A flying wing has no tail, so its tips need upright fins. This is the right-hand one, 100 a year. It is plugged on by hand, without tools, for every job, and should come off rather than break when it is knocked.

Datum: the leading edge at the wing joint, y aft, outboard positive. The wing's section there is 146 mm long and 16 mm thick, with its trailing edge 9 mm higher than its leading edge. Leave 0.3 mm at the joint. At mid-thickness the wing offers two holes for 4 mm pins, at y 34 and 84, and a 10 by 3 mm magnet at y 67, with its face in the joint's plane. The pins are 28 mm long, and 17 mm of each goes into the wing.

We need at least 100 cm² of upright fin. It may reach 90 mm outboard and 180 mm up. In flight the air pushes sideways with about 4 N, and the catapult accelerates it at 222 m/s².

The fin has to grow smoothly out of the wing's end and turn upwards. That is a curved, hollow body, which I print in PA12 powder.

It starts with the wing's own section, bends up within about 25 mm and then stands about 20 degrees off upright. It is about 155 mm high and tapers to a 55 mm chord. The upright part has about 120 cm².

It is hollow to save weight at the wing tip. The walls are 1.5 mm in the bend, where the side load collects, and 1 mm above. On the inside of the curve they thin to about 1.1 mm between the drawn sections, which is still ample for 4 N. The thin leading and trailing edges stay solid. A 4 mm hole in the root face lets the loose powder out.

Two pins, bonded 11 mm deep in 8 mm bosses, carry shear and stop it turning. One magnet, 0.3 mm proud to meet the wing's, is all that holds it on, so a hard knock outwards at its foot can pull it off. Other knocks load the pins. Even an outward one jams them if it lands more than about 40 mm above them: 17 mm / (2 × 0.2), with 0.2 for friction.

With steel pins the fin would so miss the need to come off when it is knocked. The pins are therefore 4 mm beech dowel, 28 mm long. The air's 4 N, 78 mm above them, puts 25 MPa into them, and the launch about 35 MPa on a fin of some 60 g. These bend the pins at right angles to each other, so both at once make 43 MPa. Beech breaks at about 100 MPa, so they snap at about 16 N on the middle of the fin, with only 8 MPa on the bosses. Wood varies, so break a few pairs with a spring balance first. A knock then costs two pins: their stubs are drilled out of the fin and shaken out of the wing. The wing's two holes run right through its end rib, so a stub could also slip inwards and stay loose in the closed wing. I ask the wing's designer to shut each hole with a floor 1 mm thick and 6 mm across on the rib's inner face, which leaves the pins their 17 mm.

CAD program (CadQuery, mm):

```python
"""Right winglet, in its place on the aircraft: x is positive to the left, y aft, z up.

The brief's datum lies at x -1078, y 648, z 6, and outboard is towards -x. The left one is built first, then mirrored.
"""

import math
import cadquery as cq

STATIONS = (0.02, 0.08, 0.18, 0.32, 0.5, 0.7, 0.87)
# the wing's root section, above and below the chord, from which the winglet's sections are scaled
ROOT_UP = (7.5, 15, 20.5, 22, 19.5, 13.5, 7)
ROOT_DOWN = (6.5, 12, 16.5, 18.5, 17, 12, 6)
TIP_X, TIP_FRONT, TIP_Z0, TIP_REAR, TIP_Z1, TIP_SIZE = 1078, 648, 6, 794, 15, 0.4
WINGLET_LINES = [(1086, 653, 7.5, 142, 20, 3.5, 0.38), (1093, 662, 12, 135, 44, 2.5, 0.35), (1098, 675, 20, 124, 64, 1.5, 0.31),
                 (1102, 688, 30, 116, 67, 1, 0.28), (1126, 768, 93, 89, 67, 0, 0.21), (1148, 847, 157, 62, 67, 0, 0.14), (1149.5, 855, 160.5, 55, 67, 0, 0.08)]
SKIN = 0.8
SEAM = 0.08  # half of the bond line between two skins
JOINT_GAP = 0.3  # to each side of a wing or winglet joint
WALL = 1.0  # printed walls
SLIP = 0.2  # play of a pin or magnet in its bore, on the diameter
TIP_RIB_W, TIP_PIN_Y, TIP_PIN, TIP_PIN_DEPTH, TIP_MAGNET_Y, TIP_LEAD_Y = 17, (682, 732), (4, 28), 11, 715, 702  # the pins are beech dowel, which snaps when the fin is knocked
MAGNET = (10, 3)


def curve(knots, values):
    """The cubic spline through values, as a function, with free ends."""
    n, h = len(knots) - 1, [b - a for a, b in zip(knots, knots[1:])]
    rate = [(b - a) / d for a, b, d in zip(values, values[1:], h)]
    rows = [[0, 2, 1, 3 * rate[0]]]
    rows += [[h[i], 2 * (h[i - 1] + h[i]), h[i - 1], 3 * (h[i] * rate[i - 1] + h[i - 1] * rate[i])] for i in range(1, n)]
    rows += [[1, 2, 0, 3 * rate[-1]]]
    for above, row in zip(rows, rows[1:]):
        f = row[0] / above[1]
        row[1], row[3] = row[1] - f * above[2], row[3] - f * above[3]
    slope = [0] * (n + 2)
    for i in range(n, -1, -1):
        slope[i] = (rows[i][3] - rows[i][2] * slope[i + 1]) / rows[i][1]

    def value(at):
        i = min(max(sum(knot <= at for knot in knots) - 1, 0), n - 1)
        t = (at - knots[i]) / h[i]
        return values[i] + h[i] * t * (slope[i] + t * (3 * rate[i] - 2 * slope[i] - slope[i + 1] + t * (slope[i] + slope[i + 1] - 2 * rate[i])))

    return value


def steps(a, b, count):
    return [a + (b - a) * k / count for k in range(count + 1)]


def aerofoil(heights, size=1):
    """Half thickness over the root of the chord fraction."""
    return curve([0, *map(math.sqrt, STATIONS), 1], [SEAM, *(size * h for h in heights), SEAM + SKIN])


def spline(points):
    return cq.Edge.makeSpline(points, parameters=list(range(len(points))))


def ring(*runs):
    """A closed wire: a spline through each run of points, and lines from one run to the next."""
    edges = []
    for run, after in zip(runs, (*runs[1:], runs[0])):
        edges.append(spline(run))
        if (run[-1] - after[0]).Length > 1e-6:
            edges.append(cq.Edge.makeLine(run[-1], after[0]))
    return cq.Wire.assembleEdges(edges)


def rod(d, start, way, length):
    return cq.Solid.makeCylinder(d / 2, length, cq.Vector(*start), cq.Vector(*way))


def mid_height(y):
    """z of the middle of the wing's tip section at y."""
    f = (y - TIP_FRONT) / (TIP_REAR - TIP_FRONT)
    t = math.sqrt(f)
    up, down = aerofoil(ROOT_UP, TIP_SIZE)(t), aerofoil(ROOT_DOWN, TIP_SIZE)(t)
    return TIP_Z0 + (TIP_Z1 - TIP_Z0) * f + (up - down) / 2


def tip_bores():
    """Seats of the two pins and the magnets, across the winglet joint, and the mouth of the powder hole (on the left winglet an aerial's lead uses it too)."""
    at = lambda y, reach: (TIP_X - reach, y, mid_height(y))
    return [*(rod(TIP_PIN[0] + SLIP, at(y, TIP_PIN[1] - TIP_PIN_DEPTH + 1), (1, 0, 0), TIP_PIN[1] + 1) for y in TIP_PIN_Y),
            rod(MAGNET[0] + SLIP, at(TIP_MAGNET_Y, MAGNET[1]), (1, 0, 0), 2 * MAGNET[1]),
            rod(4, at(TIP_LEAD_Y, TIP_RIB_W + 2), (1, 0, 0), TIP_RIB_W + 9)]


def winglet_section(row, wall=0.0):
    x, y, z, chord, cant, washout, size = row
    halves = [aerofoil(ROOT_UP), aerofoil(ROOT_DOWN)]
    up = cq.Vector(-math.sin(math.radians(cant)), 0, math.cos(math.radians(cant)))

    def point(t, k):
        rise = chord * t * t * math.tan(math.radians(washout))
        half = size * (halves[k](t) - SEAM) + 0.55 * t * t - wall
        return cq.Vector(x, y + chord * t * t, z) + up * (rise + (1 - 2 * k) * half)

    ts = steps(0.3, 0.84, 8) if wall else steps(0, 1, 16)
    return ring([point(t, 0) for t in ts], [point(t, 1) for t in ts[::-1]])


def winglet():
    chord = TIP_REAR - TIP_FRONT
    root = (TIP_X + JOINT_GAP, TIP_FRONT, TIP_Z0, chord, 0, math.degrees(math.atan2(TIP_Z1 - TIP_Z0, chord)), TIP_SIZE)
    blend = lambda a, b, f: tuple(u + (v - u) * f for u, v in zip(a, b))
    bend = [root, *WINGLET_LINES[:4]]
    bent = cq.Solid.makeLoft([winglet_section(row) for row in bend])
    blade = cq.Solid.makeLoft([winglet_section(row) for row in WINGLET_LINES[3:]], True)

    room = [blend(*WINGLET_LINES[:2], 0.2), *WINGLET_LINES[1:5], blend(*WINGLET_LINES[4:6], 0.75)]
    bosses = [rod(2 * TIP_PIN[0], (TIP_X, y, mid_height(y)), (1, 0, 0), TIP_PIN_DEPTH + 1.5) for y in TIP_PIN_Y]
    hollow = cq.Solid.makeLoft([winglet_section(row, WALL + 0.5 * (k < 4)) for k, row in enumerate(room)], True).cut(*bosses)

    part = cq.Workplane(obj=bent).union(cq.Workplane(obj=blade)).cut(cq.Workplane(obj=hollow))
    for bore in tip_bores():
        part = part.cut(cq.Workplane(obj=bore))
    powder = rod(4, (TIP_X, TIP_LEAD_Y, mid_height(TIP_LEAD_Y)), (1, 0, 0.2), 12)  # lets the powder out
    return part.cut(cq.Workplane(obj=powder))


part = winglet()

result = part.mirror("YZ")
```
